One thin piece pushes each staple out of our stapler and through the paper. Heights are from the pivot axis, with the stroke finished.

- Staple: 12.8 mm wide over the crown, 0.45 mm wire. The force on it reaches 300 N, for 60,000 staples.
- Channel: 13.3 mm wide inside. The way out at its front wall is 0.7 mm. The channel's lowest edge is at −6.3 mm, and the stroke should end half a wire above that.
- Arm: holds the piece flat against its nose with two 2 mm rivets, 3 mm each side of centre at +16.5 mm. The arm's roof is at about +22 mm. The nose leans 1°, foot forward, and so presses the piece's tip against the channel's front wall.
- Lid: a lug 3.2 mm wide and 0.76 mm thick, underside at +10.3 mm, passes through the piece. The piece rises about 10.7 mm against the lug, which must then stop it; if the arm is lifted further, the piece pulls the lid along.

Yearly need: 300,000.

The way out is 0.7 mm and the wire 0.45 mm, so the piece must be thick enough not to slip past the crown and thin enough to run free. Spring strip of 0.46 mm does both. It is bought hardened and tempered, blanked flat and blackened, so no later heat treatment can warp it.

The width is 12.6 mm, 0.35 mm a side inside the channel, and the length 26.4 mm. The lower edge is cut back 0.2 mm in the middle, so it pushes near the legs and not on the unsupported crown. Its corners are chamfered 0.25 mm to enter the channel.

A slot 3.5 mm wide and 11.9 mm high lets the lug pass. Its lower end is the return stop, and at full stroke 0.4 mm remains above the lug.

Slot and rivet holes weaken it most. Across the two 2.1 mm holes 8.4 x 0.46 mm is left, so 300 N gives about 78 MPa, far below the strip's yield point. Thin as it is, it would buckle first. From rivets to tip it is 22.6 mm long, with 9.1 x 0.46 mm left beside the slot. Held fast by the rivets and guided at the tip by the channel, it buckles at about π² x 206,000 x 0.0738 / (0.7 x 22.6)² = 600 N, twice the load.

The part in CadQuery (millimetres):

```python
"""Driver blade."""

from math import cos, radians, sin
import cadquery as cq

STAPLE_CROWN = 12.8
STAPLE_WIRE = 0.45
MAG_T = 0.91
COVER_T = 0.76
BLADE_T = 0.46
RIVET_PLAY = 0.1
EAR_R = 5.5
ARM_LIFT = 4.9
MAG_TOP = 10.3
MAG_NOSE = 126.6
WALL_X = MAG_NOSE - MAG_T
TOE_Z = -EAR_R - 0.8
COVER_TOP = MAG_TOP + COVER_T
LUG_W = 3.2
BLADE_W, BLADE_TOP, BLADE_RELIEF, BLADE_LAND, BLADE_CHAMFER = STAPLE_CROWN - 0.2, 20.3, 0.2, 2, 0.25
BLADE_X, BLADE_TIP = WALL_X + 0.05, TOE_Z + STAPLE_WIRE / 2
BLADE_LEAN = 1  # springs the tip 0.25 against the front wall, so that it meets the first staple only
SLOT_W, SLOT_R, SLOT_TOP = LUG_W + 0.3, 0.25, COVER_TOP + 0.4
BLADE_RIVET_D, BLADE_RIVET_Y, BLADE_RIVET_Z = 2, 3, 16.5
SIDES = (1, -1)

half, slot_low = BLADE_W / 2, (MAG_TOP - BLADE_X * sin(radians(ARM_LIFT))) / cos(radians(ARM_LIFT + BLADE_LEAN))

# the edge is relieved in the middle, so it bears over the staple's legs
side = [(half / 2, BLADE_TIP + BLADE_RELIEF), (half - BLADE_LAND, BLADE_TIP), (half, BLADE_TIP), (half, BLADE_TOP)]
blade = (
    cq.Workplane("YZ")
    .polyline(side + [(-y, z) for y, z in reversed(side)])
    .close()
    .extrude(-BLADE_T)
    .edges("|X and >Z")
    .fillet(1)
    .edges("|X and <Z and (<Y or >Y)")
    .chamfer(BLADE_CHAMFER)
)

# the slot's lower end meets the cover's lug and ends the return
slot = (
    cq.Workplane("YZ")
    .center(0, (slot_low + SLOT_TOP) / 2)
    .rect(SLOT_W, SLOT_TOP - slot_low)
    .extrude(-BLADE_T)
    .edges("|X")
    .fillet(SLOT_R)
)
rivets = (
    cq.Workplane("YZ")
    .pushPoints([(s * BLADE_RIVET_Y, BLADE_RIVET_Z) for s in SIDES])
    .circle((BLADE_RIVET_D + RIVET_PLAY) / 2)
    .extrude(-BLADE_T)
)

result = blade.cut(slot).cut(rivets)
```
